An oval piston with a nitrile seal slides in this barrel of a flat air cylinder, in a round-ended bore 68 x 32, at up to 7 bar and 10.5 bar proof. From the bore's axis, with x across the width, covers 104 x 39 bear on its ends at z = 0 and z = 41; each has a 72 x 36 recess, 3.5 deep, which must centre the barrel and in which the barrel squeezes a gasket to 1.5, and M8 screws reach 14.5 in, at (44.5, 6.5) and (-44.5, -6.5) from z = 0 and on the other diagonal from z = 41, pulling with 5.4 kN a pair. The seal enters standing 0.45 proud of the bore, top-entry switches for 4 mm C-slots must drop in from outside, and 3,000 a year are needed, with other lengths later.

Other lengths will follow, so everything that can run the full length goes into one extruded 6063-T6 profile: bore, screw channels and switch grooves. It is drawn to size, sawn and hard anodised.

The broad walls are 3 mm thick over 36 mm flats. As a simply supported strip they see 0.75 × 1.05 × 36² / 3² = 113 MPa at proof pressure, below the alloy's yield of about 170. Ribs 100 wide and 24 thick carry the four channels, extruded at the 6.8 mm tapping size and each threaded 17.5 deep from one end.

The grooves lie in the corners between ribs and broad faces, 4.4 across with a 3.3 mouth between rounded lips.

Each end is milled to an oval spigot, 2 long. It centres the cover with 0.08 mm play a side and leaves 1.5 for the gasket. The bore opens by 0.6 at 20 degrees, more than the seal's 0.45, so the edge cannot cut it.

The part in build123d (millimetres):

```python
"""Tube."""

import math
from build123d import *

STROKE = 15
BORE_W, BORE_T = 68, 32  # the area of a 50 mm round piston
M8 = (8, 1.25, 6.8)
EDGE = 0.4
BOLT_X, BOLT_Y = 44.5, 6.5
BOLTS = [(BOLT_X, BOLT_Y), (-BOLT_X, -BOLT_Y)]
RECESS_OVER = 2
TUBE_L = 26 + STROKE
TUBE_W, TUBE_T, TUBE_R = 77, 38, 0.8
RIB_W, RIB_T, RIB_R = 100, 24, 2.5
SWITCH_D = 4.4  # C-slot 4 with a mouth of 3.3, for top-entry switches 2.8 wide (D-M9, SMT-10M)
SWITCH_LIP, SWITCH_LIP_W, SWITCH_LIP_H, SWITCH_LIP_R = 0.6, 4.5, 3.5, 0.25
TUBE_THREAD = 17.5
PILOT_L, PILOT_LEAD = 2, 0.3  # an oval spigot on each end, which centres and clocks the cover
PILOT_PLAY = 0.08  # a side; the anodising leaves 0.06, more than pilot and seat scatter together
BORE_LEAD, BORE_LEAD_ANGLE = 0.6, 20  # the seated piston seal stands 0.45 over the bore
BORE_LEAD_L = BORE_LEAD / math.tan(math.radians(BORE_LEAD_ANGLE))


def oval(over=0.0):
    """Width and thickness of the bore's outline, moved outward by over."""
    return BORE_W + 2 * over, BORE_T + 2 * over


def hole_sketch(section, mouth, way):
    """A hole's half section at its mouth, and the axis to revolve it about."""
    across = Vector(1, 0, 0) if way[0] == 0 else Vector(0, 0, 1)
    plane = Plane(origin=mouth, x_dir=across, z_dir=across.cross(Vector(way)))
    with BuildSketch(plane) as sketch:
        Polygon(*section, align=None)
    return sketch.sketch, Axis(mouth, way)


def tube_section():
    """The extruded profile, drawn to size in the bore."""
    with BuildSketch() as section:
        RectangleRounded(TUBE_W, TUBE_T, TUBE_R)
        RectangleRounded(RIB_W, RIB_T, RIB_R)
        # Switch grooves with raised lips, in the four corners
        Rectangle(TUBE_W + 2 * SWITCH_LIP_W, RIB_T + 2 * SWITCH_LIP)
        Rectangle(TUBE_W + 2 * SWITCH_LIP, RIB_T + 2 * SWITCH_LIP_H)
        with GridLocations(TUBE_W + 2 * SWITCH_LIP, RIB_T + 2 * SWITCH_LIP, 2, 2):
            Circle(SWITCH_D / 2, mode=Mode.SUBTRACT)
        fillet([v for v in section.vertices() if abs(v.X) > (TUBE_W + SWITCH_LIP) / 2 and abs(v.Y) > (RIB_T + SWITCH_LIP) / 2], SWITCH_LIP_R)
        SlotOverall(*oval(), mode=Mode.SUBTRACT)
        # Screw channels
        with GridLocations(2 * BOLT_X, 2 * BOLT_Y, 2, 2):
            Circle(M8[2] / 2, mode=Mode.SUBTRACT)
    return section.sketch


r = M8[0] / 2
thread = [(0, 0), (r + EDGE, 0), (r, EDGE), (r, TUBE_THREAD), (0, TUBE_THREAD)]
section = tube_section()
with BuildPart() as tube:
    extrude(section, amount=TUBE_L)
    # A pilot on each end
    with BuildSketch(Plane.XY.offset(-PILOT_L), Plane.XY.offset(TUBE_L)):
        SlotOverall(*oval(RECESS_OVER - PILOT_PLAY))
        SlotOverall(*oval(), mode=Mode.SUBTRACT)
    extrude(amount=PILOT_L)
    # Lead-ins for the piston seal and for the cover
    for side in (0, -1):
        end = tube.faces().sort_by(Axis.Z)[side]
        chamfer(end.inner_wires()[0].edges(), BORE_LEAD, BORE_LEAD_L, reference=end)
        chamfer(tube.faces().sort_by(Axis.Z)[side].outer_wire().edges(), PILOT_LEAD)
    # One diagonal of channels is tapped from each end
    for x, y in BOLTS:
        revolve(*hole_sketch(thread, (x, y, 0), (0, 0, 1)), mode=Mode.SUBTRACT)
        revolve(*hole_sketch(thread, (x, -y, TUBE_L), (0, 0, -1)), mode=Mode.SUBTRACT)

result = tube.part
```
